Under a robot vacuum's roller, this piece keeps the roller in its floating housing, lets the bristles reach the floor and guides dirt up to the bin; owners take it off without tools. With the roller's axis at the housing's mid-width as origin (floor at z -18.5), the roller is 39 mm across and 152 long over its caps, from x -73.4 to 78.4, and the housing's lower edge is at z -11.5, its front at y 22.9. The housing has ledges with their tops at z 0.5: two 8 mm wide in front at x ±40, and two 4 mm wide on its ends, x ±81.3, y -15.5. An 8.1 mm square bearing block ends at x -83.9 and must be held up and endwise, the bin's rubber lip lands at y -36 around z 3.7, a 1.5 mm floor scraper is fixed at y -21, carpet edges up to 7 mm strike from ahead, and 50,000 are made a year.

Tool-free removal calls for hooks that bend, so I injection mould the guard in ABS with its catches in one piece. The plate is 2 mm thick, 5 mm above the floor, with an opening 34 mm wide for the bristles.

The front hooks are square and cannot slip. Each stands on a foot 22 mm long that twists when its tab is pulled down, and so lets go. The side hooks have sloped faces and then pull off.

The tabs project forward, where carpet edges arrive. They turn up at 20 degrees, 2.6 mm over their length, so edges between 5 and 7.6 mm meet a slope that lifts the housing.

Behind the opening a ramp climbs to z 6.5 and ends in an upright face for the bin's lip. Posts close the housing's end slots, and two of them hold the bearing block from below and from its end.

The part in CadQuery (millimetres):

```python
"""Roller guard, z up from the floor, +y forward; the roller's axis, which is the brief's origin, lies here at y -22, z 18.5."""

from math import radians, tan
import cadquery as cq

SIDES = (1, -1)  # right, left
DRAFT = 0.75
ROLLER_Y = -22
ROLLER_Z = 18.5
CORE_FROM = -71
CORE_TO = 76
CAP_T = 2.4
HOUSING_X, HOUSING_R, HOUSING_LOW, GUARD_OPENING = 81.3, 22.5, 7, 17
MOUTH_Y = -58.2
SILL = 25
SILL_H = 5.5
HOUSING_FRONT = ROLLER_Y + HOUSING_R + 0.4
CATCH_X = 40
CATCH_Y = -37.5
CATCH_Z = 19
CATCH_H = 1.6


def block(x0, x1, y0, y1, start, end, draft=0):
    """A block from z start to z end; with draft it narrows from start to end."""
    base = cq.Workplane("XY", origin=((x0 + x1) / 2, (y0 + y1) / 2, start))
    return base.rect(x1 - x0, y1 - y0).extrude(end - start, taper=draft)


BEARING_FROM = CORE_FROM - CAP_T - 1
BEARING_L = 9.5
GUARD_LOW, GUARD_REAR, HOOK_FACE = HOUSING_LOW - 2, -43, CATCH_H + 0.2
SKID_ROOT, SKID_TIP, SKID_W, SKID_ANGLE = HOOK_FACE + 2.1, 11, 10, 20  # the release tabs turn up as skids, which lift the floating head onto a sill
SKID_RISE = (SKID_TIP - SKID_ROOT) * tan(radians(SKID_ANGLE))


def guard_hooks():
    """Where each hook stands (x, y and its turn from facing +x), its width, the length of its foot, its barb and the slope of its holding face.
    The front ones are square, and let go when their tabs are pulled down; the side ones then pull off."""
    front = [((s * CATCH_X, HOUSING_FRONT, 90), 8, 22, 1.2, 0) for s in SIDES]
    return front + [((s * HOUSING_X, CATCH_Y, 90 - 90 * s), 4, 4.4, 0.8, 40) for s in SIDES]


def put(part, place):
    x, y, turn = place
    return part.rotate((0, 0, 0), (0, 0, 1), turn).translate((x, y, 0))


def hook_side(barb, slope):
    edge, rise, seat = CATCH_H - (CATCH_Z - HOUSING_LOW) * tan(radians(DRAFT)), tan(radians(slope)), CATCH_Z + 0.05
    tip, top = seat + barb * rise, seat + barb * rise + 3.3
    return [(HOOK_FACE + 0.15, HOUSING_LOW), (HOOK_FACE + 1.6, HOUSING_LOW), (HOOK_FACE + 1.4, top), (HOOK_FACE, top),
            (edge - barb, tip + 0.4), (edge - barb, tip), (HOOK_FACE, seat - (HOOK_FACE - edge) * rise)]


def skid_side():
    return [(SKID_ROOT, GUARD_LOW), (SKID_TIP, GUARD_LOW + SKID_RISE), (SKID_TIP, HOUSING_LOW + SKID_RISE), (SKID_ROOT, HOUSING_LOW)]


def ramp_side():
    foot = ROLLER_Y - GUARD_OPENING - 0.5
    return [(foot, HOUSING_LOW), (MOUTH_Y + 2, SILL), (MOUTH_Y + 0.15, SILL), (MOUTH_Y + 0.08, SILL - SILL_H), (MOUTH_Y + 1.9, SILL - SILL_H), (MOUTH_Y + 2.4, SILL - 2.8), (GUARD_REAR, HOUSING_LOW),
            (GUARD_REAR + 0.05, GUARD_LOW - 1), (GUARD_REAR + 1.2, GUARD_LOW - 1), (foot, GUARD_LOW + 0.2)]


def make_roller_guard():
    lug = BEARING_FROM - BEARING_L - 0.2
    opening = block(CORE_FROM - CAP_T - 3, CORE_TO + 1, ROLLER_Y - GUARD_OPENING, ROLLER_Y + GUARD_OPENING, GUARD_LOW, HOUSING_LOW)
    ramp = cq.Workplane("YZ").polyline(ramp_side()).close().extrude(HOUSING_X, both=True)
    guard = (
        block(-HOUSING_X, HOUSING_X - 0.2, GUARD_REAR + 0.3, HOUSING_FRONT, GUARD_LOW, HOUSING_LOW)
        .union(block(lug - 2, -HOUSING_X + 1, ROLLER_Y - 4, ROLLER_Y + 4, GUARD_LOW, HOUSING_LOW))
        .cut(opening.edges("|Z").fillet(2))
        .union(ramp.intersect(block(-HOUSING_X + 2.5, HOUSING_X - 2.5, -70, 0, 0, SILL + 1, DRAFT)))
        # posts that shut the end slots and hold the bearing in
        .union(block(-HOUSING_X + 0.1, -HOUSING_X + 2, ROLLER_Y - 4, ROLLER_Y + 4, HOUSING_LOW, ROLLER_Z - 4.1, DRAFT))
        .union(block(HOUSING_X - 2, HOUSING_X - 0.3, ROLLER_Y - 5, ROLLER_Y + 5, HOUSING_LOW, ROLLER_Z - 5.4, DRAFT))
        .union(block(lug - 2, lug + 0.1, ROLLER_Y - 4, ROLLER_Y + 4, HOUSING_LOW, ROLLER_Z + 3, DRAFT))
    )
    for place, width, foot, barb, slope in guard_hooks():
        tab = block(-1, SKID_ROOT, -foot / 2 - 2, foot / 2 + 2, GUARD_LOW, HOUSING_LOW)
        slot = block(-0.15, HOOK_FACE + 0.19, -foot / 2, foot / 2, GUARD_LOW, HOUSING_LOW, 1)
        hook = (
            cq.Workplane("XZ").polyline(hook_side(barb, slope)).close().extrude(width, both=True)
            .intersect(block(-5, 5, -width / 2, width / 2, HOUSING_LOW, CATCH_Z + 5, DRAFT))
        )
        guard = guard.union(put(tab, place)).cut(put(slot, place)).union(put(hook, place))
        if not slope:  # the tab twists the foot; a lip inside the housing's wall keeps the guard from sliding forward
            skid = (
                cq.Workplane("XZ").polyline(skid_side()).close().extrude(SKID_W, both=True)
                .intersect(block(-SKID_TIP, SKID_TIP, -SKID_W / 2, SKID_W / 2, 0, CATCH_Z).edges("|Z").fillet(1))
            )
            lip = block(-3.3, -1.95, -foot / 2, foot / 2, HOUSING_LOW, HOUSING_LOW + 2.5, 3)
            guard = guard.union(put(skid, place)).union(put(lip, place))
    return guard


result = make_roller_guard()
```
